This part grips an electric screwdriver and ties it to a short vertical slide; an air cylinder beside the driver pushes it down.

Datum: the bit's axis at the part's lower face, x forwards.
1. Driver: a neck of 26 mm diameter, with a 30 mm shoulder above that rests on the part. It must come out for service, and be held against 1.2 N m of twist.
2. Slide: a flat face at x -32, y ±17, with holes for M4 screws from behind at y ±5 and for 3 mm pins at y ±12.5, all 6 mm up.
3. Push rod: 5.5 mm, upright at (-28, 27), sliding 8 mm through the part. A 10 mm spring presses on top, and a 9 mm washer stops the rod underneath. Force up to 140 N. The rod must not steer the slide.
4. Room: a guard at x 39, and before it an 8 mm hose that leans forwards as it rises, its near side at about x 27 level with the part's lower face; a tube at y 42, another guard at y -39.
5. 200 a year.

Gripping a round neck without marking it calls for a slit collar. An M4 screw across the slit pulls with, say, 2 kN, and friction then holds 0.15 x 2 x 2,000 x 0.013 = 7.8 N m, over six times the need. The screw sits at x = 18.5, with 3.25 mm of metal beside its shank, both towards the bore and towards the front.

The part is 12 mm high, which leaves 2 mm above and below the sunk head of that screw. It is milled from 6061-T6 with both bores in one set-up, and slit last.

A lug reaches sideways to the push rod. At its root, 140 N x 9 mm on a section about 12 wide and 12 high gives about 4.4 MPa. Its bore is 6.2 mm, so the 5.5 mm rod floats by 0.35 mm all round and only the slide guides the driver.

Two M4 threads and two press-fit dowels in the back fix the collar to the slide, so the bore keeps its place when the part is taken off. The back must lie flat on the slide, whose edge is at y = 17, and a 2.5 mm radius fills the inside corner between back and lug. With that corner at (-32, 17), the radius would start at y = 16 and stand 0.22 mm proud of the face at the slide's edge. The corner is therefore at (-32, 19); the radius starts at y = 17.45, clear of the slide.

The model, in CadQuery:

```python
"""Driver clamp. A slit collar round the driver's neck, with a lug in which the push rod floats, so that the rail alone guides."""

import cadquery as cq


def pair(half, about=0):
    return about - half, about + half


LINK_2 = 300
DOWEL_TIGHT = -0.01
LEAD_IN = 0.5
PITCH = {3: 0.5, 4: 0.7, 5: 0.8, 6: 1.0, 12: 1.75}
CLEAR = {3: 3.4, 4: 4.5, 5: 5.5, 6: 6.6, 8: 9}
COUNTERBORE = {3: 6.2, 4: 7.8, 5: 9.5, 6: 11}
DEEP_SINK = 8
DOWEL_DEEP = {3: 6, 4: 7, 6: 9}
MODULE_X = 208
EAR_X = 29
HEAD_X = LINK_2 - MODULE_X
TOOL_BACK = EAR_X - HEAD_X
TOOL_T = 10
TOOL_FRONT = TOOL_BACK + TOOL_T
SEAT_DEEP = 1
HEAD_SCREW_Y, HEAD_DOWEL_Y = pair(5), pair(12.5)  # of the threads and dowels in the back
FEED_BLOCK = (27, 13, 45, 20, 20)
FEED_RAIL_X = TOOL_FRONT - SEAT_DEEP
SLIDE_BACK = FEED_RAIL_X + FEED_BLOCK[1]
SLIDE_T = 9
CLAMP_T, CLAMP_W, CLAMP_FRONT, CLAMP_SLIT, PINCH_X = 12, 36, 24, 1.6, 18.5
DRIVER_NECK = 26
CYLINDER_AT = (-28, 27)
LUG_R = 8
LUG_BORE = 6.2


def outline(points, height):
    """A closed outline, extruded; a third number rounds that corner."""
    body = cq.Workplane("XY").polyline([p[:2] for p in points]).close().extrude(height)
    for p in points:
        if len(p) > 2:
            corner = cq.selectors.NearestToPointSelector((*p[:2], height / 2))
            body = body.edges("|Z").edges(corner).fillet(p[2])
    return body


back, half, (x, y) = SLIDE_BACK + SLIDE_T, CLAMP_W / 2, CYLINDER_AT
plan = [(back, -half), (CLAMP_FRONT, -half, 2), (CLAMP_FRONT, half, 2), (x + LUG_R, half, 5), (x + LUG_R, y + LUG_R, 6), (x - LUG_R, y + LUG_R, 6), (x - LUG_R, y - 6), (back, half + 1, 2.5)]  # the last radius starts beyond the slide's edge

top = cq.Workplane("XY", origin=(0, 0, CLAMP_T))
right = cq.Workplane("XZ", origin=(PINCH_X, -half, CLAMP_T / 2))
left = cq.Workplane("ZX", origin=(PINCH_X, half, CLAMP_T / 2))
rear = cq.Workplane("ZY", origin=(back, 0, CLAMP_T / 2))
slit = cq.Workplane("XY").box(CLAMP_FRONT, CLAMP_SLIT, CLAMP_T, centered=(False, True, False))

clamp = (
    outline(plan, CLAMP_T)
    # the neck's bore, with its lead-in, and the lug's
    .copyWorkplane(top)
    .pushPoints([(0, 0)])
    .cskHole(DRIVER_NECK, DRIVER_NECK + 2 * LEAD_IN, 90)
    .pushPoints([CYLINDER_AT])
    .hole(LUG_BORE)
    .cut(slit)
    # the pinch screw: a counterbored hole, and its thread beyond the slit
    .copyWorkplane(right)
    .pushPoints([(0, 0)])
    .cboreHole(CLEAR[4], COUNTERBORE[4], DEEP_SINK, half)
    .copyWorkplane(left)
    .pushPoints([(0, 0)])
    .hole(4, half)
    # blind threads, with their core holes 2.5 pitches deeper, and dowels
    .copyWorkplane(rear)
    .pushPoints([(0, v) for v in HEAD_SCREW_Y])
    .cboreHole(4 - PITCH[4], 4, 9.5, 9.5 + 2.5 * PITCH[4])
    .pushPoints([(0, v) for v in HEAD_DOWEL_Y])
    .hole(3 + DOWEL_TIGHT, DOWEL_DEEP[3])
)

result = clamp
```
